A small indoor robot needs a lid that is also its load deck; 200 are built a year. Measure from the centre of the deck's top face, x lengthwise, z up, in mm.
- The body's side walls, 1.5 thick with outer faces at y ±68, carry the deck at z −1.5. Their top edges run level to x ±93, fall at 45° to x ±104.1, drop to z −23.5 and run out level to x ±107.8.
- The body's end flanges have inner faces at x ±106.3 and top edges at z −23.5. They stand between the walls.
- Screws enter from outside through 4 mm holes: flanges at y 0 and ±60, z −28; walls at x 0, z −9.5.
- Inside the wall at y −68, a jack reaches up to z −16 below the screw.
- An antenna mount needs a seat at x 41: spigot 18.75 diameter, three 2-56 screws on a 25 circle, one toward +x.
- Loads: 1.81 kg of equipment; a 200 N hand.
- Dry, dusty rooms.

The hand load sets the sheet. The deck spans 133 mm between the walls, and its weakest line runs through the antenna opening, where 164 mm of metal is left: (200 × 133/4) / (164 × 1.5²/6) = 108 MPa if the whole length shares it. That is well under the yield of 5052-H32, about 190 MPa, so 1.5 mm will do. The peak under a palm needs a test.

The sheet is laser-cut and takes six bends. Each end falls in a 12 mm bevel at 45° and then in a lip that slips inside the body's flange with 0.3 mm of play. Just above the flange's top edge the lip narrows to 132.2 mm, to pass between the walls. A 12 mm tab folds down inside each wall and ends at z −14.5, above the jack.

Lips and tabs have 4.2 mm holes for M3 clinch nuts, since nobody can hold a loose nut in a closed body. The antenna opening is 19.05 mm.

CAD program (CadQuery, mm):

```python
"""Cover. Origin: the middle of the deck's top face."""

import cadquery as cq

SHEET = 1.5
BEND_R = 1.5
GAP = 0.3  # between the cover and the body's flanges and walls, which spring in as the screws are tightened
SEAM = 0.4  # between the lips and the body's side walls, beside these and above their level ends; under a knock the walls close it and lean on the end flanges
CORNER_R = 1  # of the sheets' free corners
BODY_W = 136
DECK_Z = 81  # above the ground, as are FLANGE_Z, LIP_Z, END_SCREW_Z, TAB_Z and TAB_SCREW_Z
DECK_L = 188
BEVEL = 12  # of the deck, at 45 degrees
FLANGE_Z = 57.5  # top edge of the body's end flanges
LIP_Z = 48  # lower edge of the cover's lips, inside the flanges
END_SCREW_Z, END_SCREW_Y = 53, (-60, 0, 60)
TAB_W, TAB_Z, TAB_SCREW_Z = 12, 66.5, 71.5  # a tab of the cover inside each wall
RELIEF_W = 2
CLINCH_HOLE = 4.2
SIDE_Y = BODY_W / 2
WALL_Y = SIDE_Y - SHEET
LIP_X = DECK_L / 2 + BEVEL
NOSE_X = LIP_X + GAP + SHEET
END_W = 2 * (WALL_Y - SEAM)
TAB_Y = WALL_Y - GAP
OUTER_R = BEND_R + SHEET
ANTENNA_X = 41
MOUNT_PCD = 25
DECK_HOLE = 19.05
MOUNT_HOLE = 2.5


def bent_sheet(plane, outside, width, along):
    """A folded sheet, from the corners of its outer face."""
    return (
        cq.Workplane(plane)
        .workplane(offset=-width / 2)
        .polyline(outside)
        .close()
        .extrude(width)
        .edges(f"|{along} and (not <Z)")
        .fillet(OUTER_R)
        .faces(f"<Z or |{along}")
        .shell(-SHEET)
    )


def both_ends(half):
    return [(-a, b) for a, b in reversed(half)] + list(half)


def free_corners(part, z):
    """The edges through the sheet's thickness at one height."""
    return part.edges("#Z").filter(lambda edge: abs(edge.Center().z - z) < 0.01 and abs(edge.Length() - SHEET) < 0.01).vals()


lengthwise = bent_sheet("XZ", both_ends([(DECK_L / 2, 0), (LIP_X, -BEVEL), (LIP_X, LIP_Z - DECK_Z)]), BODY_W, "Y")
crosswise = bent_sheet("YZ", both_ends([(TAB_Y, 0), (TAB_Y, TAB_Z - DECK_Z)]), TAB_W, "X")

# the lips narrow to pass between the walls
cover = lengthwise.cut(
    cq.Workplane("XY", origin=(0, 0, FLANGE_Z + SEAM - DECK_Z))
    .pushPoints([(0, -SIDE_Y), (0, SIDE_Y)])
    .rect(2 * NOSE_X, BODY_W - END_W)
    .extrude(-FLANGE_Z)
)
cover = (
    cover.copyWorkplane(cq.Workplane("XY"))
    .pushPoints([(0, SIDE_Y), (0, -SIDE_Y)])
    .rect(TAB_W, 2 * (SIDE_Y - TAB_Y + OUTER_R))
    .cutBlind(-SHEET)
    .rarray(TAB_W + RELIEF_W, 2 * TAB_Y, 2, 2)
    .slot2D(2 * OUTER_R + RELIEF_W, RELIEF_W, 90)
    .cutBlind(-SHEET)
    .center(ANTENNA_X, 0)
    .circle(DECK_HOLE / 2)
    .polarArray(MOUNT_PCD / 2, 0, 360, 3)
    .circle(MOUNT_HOLE / 2)
    .cutBlind(-SHEET)
)
cover = cover.union(crosswise)

steps = [edge for edge in free_corners(cover, FLANGE_Z + SEAM - DECK_Z) if abs(edge.Center().y) > WALL_Y]
cover = cover.newObject([*steps, *free_corners(cover, LIP_Z - DECK_Z), *free_corners(cover, TAB_Z - DECK_Z)]).fillet(CORNER_R)

cover = cover.cut(
    cq.Workplane("YZ")
    .pushPoints([(y, END_SCREW_Z - DECK_Z) for y in END_SCREW_Y])
    .circle(CLINCH_HOLE / 2)
    .extrude(NOSE_X, both=True)
)
cover = cover.cut(
    cq.Workplane("XZ")
    .pushPoints([(0, TAB_SCREW_Z - DECK_Z)])
    .circle(CLINCH_HOLE / 2)
    .extrude(SIDE_Y, both=True)
)

result = cover
```
